A toothed belt runs in an open trough on the side of a robot's forearm, and this part shuts it against coolant, chips and fingers. With x along the forearm and heights from the part's own seating plane, the trough is 150 wide from x 530 to 1,280; the belt's pulleys turn at x 885 and 1,205, and their screw heads stand 29 high. The forearm offers eight M5 threads at x 620, 786, 940 and 1,090, 86 either side of the centre line, with 2 mm spacers and a foam seal under the part; it may stand 50 mm out, must survive knocks against machine doors, and 300 are made a year.

Knocks and a curved, closed shape call for a casting rather than thin sheet, and 300 a year would not repay a die. So it is sand cast in aluminium A356, milled on its rim and painted.

The rim follows two round ends, radius 100 at x 605 and 104 at x 1,205, joined by a shallow waist. That is 804 long, and covers the trough with room for a seal all round. The crown is 38 high and about 5 thick, which leaves some 4 mm over the screw heads. The walls are about 6 thick, but the long slope at the rear end thins to 4.3 near its foot. All lean inward, so the pattern draws and a door edge slides off.

Eight bosses grow from the inner wall. Their counterbores go down to 7 mm above the seat, so short M5 x 16 screws reach the threads and no head stands proud. Besides these holes, only a band along the rim is machined.

The model, in CadQuery:

```python
"""Side cover."""

import math
import cadquery as cq

FOREARM_LENGTH = 1205  # x of the front pulley
STOCK = 3  # on the machined faces of a casting

COVER_HEIGHT = 38
COVER_WALL = 6
COVER_REAR, COVER_RIM, COVER_WAIST = 605, (100, 104), 7000  # radii at the rear and the front, and of the waist between them
CROWN_REAR, CROWN = 680, (58, 66)
COVER_SCREWS = [(x, z) for x in (620, 786, 940, 1090) for z in (-86, 86)]


def cover_outline(height, grow=0, rear=COVER_REAR, radii=COVER_RIM):
    """Two round ends, joined by a shallow waist."""
    (back, front), span = radii, FOREARM_LENGTH - rear
    along = (span ** 2 + (COVER_WAIST + back) ** 2 - (COVER_WAIST + front) ** 2) / 2 / span
    centre = cq.Vector(rear + along, math.sqrt((COVER_WAIST + back) ** 2 - along ** 2))
    a, b, c = (
        centre + (cq.Vector(x, 0) - centre).normalized() * (COVER_WAIST - grow)
        for x in (rear, rear + span / 2, FOREARM_LENGTH)
    )
    return (
        cq.Workplane("XY", origin=(0, 0, height))
        .moveTo(a.x, a.y)
        .threePointArc((rear - back - grow, 0), (a.x, -a.y))
        .threePointArc((b.x, -b.y), (c.x, -c.y))
        .threePointArc((FOREARM_LENGTH + front + grow, 0), (c.x, c.y))
        .threePointArc((b.x, b.y), (a.x, a.y))
        .close()
        .val()
    )


COVER_SCREW_SEAT = 7


def cover_body(wall=0):
    """With wall: the room inside."""
    shoulder = 11 - wall / 2
    sections = [
        cover_outline(-STOCK - wall, 0.3 - wall),
        cover_outline(shoulder, -1 - wall),
        cover_outline(COVER_HEIGHT - 0.8 * wall, -wall / 2, CROWN_REAR, CROWN),
    ]
    return (
        cq.Workplane(obj=cq.Solid.makeLoft(sections, True))
        .edges(">Z")
        .fillet(22 - wall)
        .edges()
        .filter(lambda e: abs(e.Center().z - shoulder) < 0.1)
        .fillet(9 - wall)
    )


# screw bosses
boss = cq.Sketch().rect(17, 40).vertices().fillet(8)
bosses = (
    cq.Workplane("XY", origin=(0, 0, -12))
    .pushPoints([(x, y + math.copysign(12, y)) for x, y in COVER_SCREWS])
    .placeSketch(boss)
    .extrude(35 + 12, taper=-2)
)
room = cover_body(COVER_WALL).cut(bosses)

casting = cover_body().cut(room)

# rim
rim = (
    cq.Workplane("XY", origin=(COVER_REAR + 302, 0, 0))
    .rect(830, 230)
    .extrude(-(STOCK + 0.2))
)
casting = casting.cut(rim)

# screws
top = COVER_HEIGHT - 11
result = (
    casting.copyWorkplane(cq.Workplane("XY", origin=(0, 0, top)))
    .pushPoints(COVER_SCREWS)
    .cboreHole(5.5, 10, top - COVER_SCREW_SEAT)
)
```
